This tray carries the motor mount and two servos in the dry hull of a model submarine. Stations run forward from the mount's aft face, and sides from the centre line.

- Mount: two M3 threads in its foot at 11.5, 21 to starboard and 2 to port. Nothing may stand out below.
- It rests on two 8 mm frames, at 63.5 (M3 thread on the centre line) and 119.9 (M3 threads at ±18 and ±28).
- The shaft line sets its place, up to 0.6 mm off the frames' threads.
- Servos: bodies from 74.9 to 115.3 and from 13 to 33 each side, hanging through. Screw holes at 70.4 and 119.9, ±18 and ±28. A lead grommet stands out 3 mm aft of each body.
- A 12 mm wide tongue of the next tray lies on the fore frame, from 114 on; that tray's full 68 mm width starts at 126.
- It passes a 71 mm wide opening.
- Each servo can stall at 0.4 N·m. One a year.

Everything here lies in one plane, so a flat plate does the job: 3 mm 5052 aluminium, laser-cut, 125 x 68 mm. That passes the 71 mm opening. Three millimetres also takes M3 threads for the servos' aft ears and countersinks for the mount's screws.

The shaft line, not the frames, must place the tray. Its five frame holes are therefore 4.4 mm, which lets M3 screws sit 0.7 mm off centre before they clamp. The servos' fore screws go through four of these holes into the frame, so they hold tray and servos at once.

The servo pockets are open at the sides, because only a 1 mm strip would remain outside each body. Rounded notches at their aft ends let the grommets through, and a 14 mm slot in the fore edge clears the tongue.

The part in build123d (millimetres):

```python
"""Drive tray. x runs forward, with the mount's aft face at 137; y runs to port, and z up from the tray's underside."""

from build123d import *

SIDES = (1, -1)  # port, starboard
CLEAR = {2: 2.2, 2.5: 2.7, 3: 3.4}  # clearance holes
SINK_D = 6.72  # countersink for M3
TRAY_T = 3
TRAY_W = 68
SERVO_X, SERVO_Y = 222, 23
SERVO_L = 40.4
SERVO_W = 20
SERVO_HX = 49.5
SERVO_HY = 10
SERVO_AX = 10.1
GROMMET_NOTCH = (7, 5.6, 1.5)
SERVO_MID = SERVO_X - SERVO_AX + SERVO_L / 2
EAR_X = (SERVO_MID - SERVO_HX / 2, SERVO_MID + SERVO_HX / 2)
FRAME_X = (200.5, EAR_X[1], 403)  # the tray rests on the first two
SERVO_HOLES_Y = [s * SERVO_Y + t * SERVO_HY / 2 for s in SIDES for t in SIDES]
MOTOR_X = 160
MOUNT_L = 23
MOUNT_SCREWS = [(148.5, -21), (148.5, 2)]
MOUNT_AFT = MOTOR_X - MOUNT_L
DRIVE_TRAY_X = (MOUNT_AFT, 262)
TONGUE_W = 12
TRAY_R = 4
FLOAT_HOLE = 4.4  # the drive tray is screwed down where the shaft line has put it


def drive_tray_outline():
    aft, fore = DRIVE_TRAY_X
    with BuildSketch() as outline:
        with Locations(((aft + fore) / 2, 0)):
            RectangleRounded(fore - aft, TRAY_W, TRAY_R)
        with Locations(*[(SERVO_MID, s * (SERVO_Y + 2)) for s in SIDES]):
            Rectangle(SERVO_L + 0.6, SERVO_W + 4.6, mode=Mode.SUBTRACT)
        with Locations(*[(SERVO_MID - SERVO_L / 2 - 0.3, s * SERVO_Y) for s in SIDES]):
            RectangleRounded(*GROMMET_NOTCH, mode=Mode.SUBTRACT)
        with Locations((fore, 0)):
            Rectangle(2 * (fore - FRAME_X[1] + 7), TONGUE_W + 2, mode=Mode.SUBTRACT)  # for the other tray's tongue
        with Locations((FRAME_X[0], 0), *[(FRAME_X[1], y) for y in SERVO_HOLES_Y]):
            Circle(FLOAT_HOLE / 2, mode=Mode.SUBTRACT)
    return outline.sketch


with BuildPart() as tray:
    extrude(drive_tray_outline(), TRAY_T)
    with Locations(*[Pos(x, y) * Rot(180, 0, 0) for x, y in MOUNT_SCREWS]):
        CounterSinkHole(CLEAR[3] / 2, SINK_D / 2, counter_sink_angle=90)
    with Locations(*[(EAR_X[0], y) for y in SERVO_HOLES_Y]):
        Hole(3 / 2)

result = tray.part
```
